This plate closes the underside of a small tracked sprayer's welded hull and carries its battery. Dimensions run from the drive axle's centre: x sideways, y forward, z from the ground.

- Underside at z 120, starting at the rear plate's outer face, y -196.
- Hull sides: inner faces at x ±321.
- The front must rise at 45° to meet the nose plate, whose lower outer corner is at y 1,070, z 260; the nose plate is 2.5 mm thick and laps over the joint.
- Two gearbox sumps need openings from x 180 to 321 on each side, y -134 to 134.
- Cross members, 40 mm wide, stand on it at y 390 and 700.
- The 43 kg battery rests on strips at x ±215, y 425 to 665. Allow 3 g.
- Wet, stony ground; 50 a year.

The plate has to be floor, chin and welding base at once, so I make it one piece of 2.5 mm S235, laser-cut and folded once. A separate chin would add a full-width weld exactly where stones strike.

The fold lies at y 930: a 45° rise from there reaches z 260 at y 1,070. Its inner radius is 3 mm. The upper edge stops 1.8 mm short of the corner in both y and z, which leaves room for the nose plate to lap over it.

The sump openings become plain notches in the side edges, 141 × 268 mm, cut with the outline.

The battery sits between cross members with 270 mm clear. At 3 g each half of the floor carries 633 N, so 633 × 270 / 8 = 21 N·m. That is about 64 MPa if the full 321 mm of width shares it, and 137 MPa if only 150 mm does. Thicker sheet would only add mass. Powder coating follows welding.

The part in build123d (millimetres):

```python
"""Belly plate."""

import math
from build123d import *

SIDES = (-1, 1)  # left, right


def sin(degrees):
    return math.sin(math.radians(degrees))


HULL_X, SIDE_T, SHELL_T, SHELL_R = 325, 4, 2.5, 3
INSIDE_X = HULL_X - SIDE_T
BELLY_Z = 120
REAR_Y = -196
NOSE_Y = 1070
NOSE_Z = 260
CHIN_Y = NOSE_Y - (NOSE_Z - BELLY_Z)  # the belly rises at 45 degrees
SUMP_X, SUMP_Z, SUMP_Y = 180, 70, 84  # a sump beside each track takes the reducer
SUMP_TOP_Y = SUMP_Y + BELLY_Z - SUMP_Z


def beside(points, distance, closed=False):
    """The line that runs at this distance to the left of the points."""
    points = [Vector(p) for p in points]
    normals = [Vector(0, 0, 1).cross(b - a).normalized() for a, b in zip(points, points[1:] + points[:1] * closed)]
    pairs = zip(normals[-1:] + normals, normals) if closed else zip(normals[:1] + normals, normals + normals[-1:])
    return [p + (a + b) * distance / (1 + a.dot(b)) for p, (a, b) in zip(points, pairs)]


def bent_strip(points, thickness, radius, plane):
    """Section of bent sheet that lies to the left of the points."""
    points, inner = [Vector(p) for p in points], beside(points, thickness)
    with BuildSketch(plane) as sketch:
        Polygon(*points, *inner[::-1], align=None)
        for k in range(1, len(points) - 1):
            turns_left = (points[k] - points[k - 1]).cross(points[k + 1] - points[k]).Z > 0
            for corner, outside in ((points[k], turns_left), (inner[k], not turns_left)):
                fillet(sketch.vertices().sort_by_distance(corner)[0], radius + thickness * outside)
    return sketch.sketch


with BuildPart() as belly:
    short = SHELL_T * sin(45)  # stops under the nose plate
    extrude(bent_strip([(REAR_Y, BELLY_Z), (CHIN_Y, BELLY_Z), (NOSE_Y - short, NOSE_Z - short)], SHELL_T, SHELL_R, Plane.YZ), amount=INSIDE_X, both=True)
    with Locations(*[(s * INSIDE_X, 0, BELLY_Z) for s in SIDES]):
        Box(2 * (INSIDE_X - SUMP_X), 2 * SUMP_TOP_Y, 4 * SHELL_T, mode=Mode.SUBTRACT)

result = belly.part
```
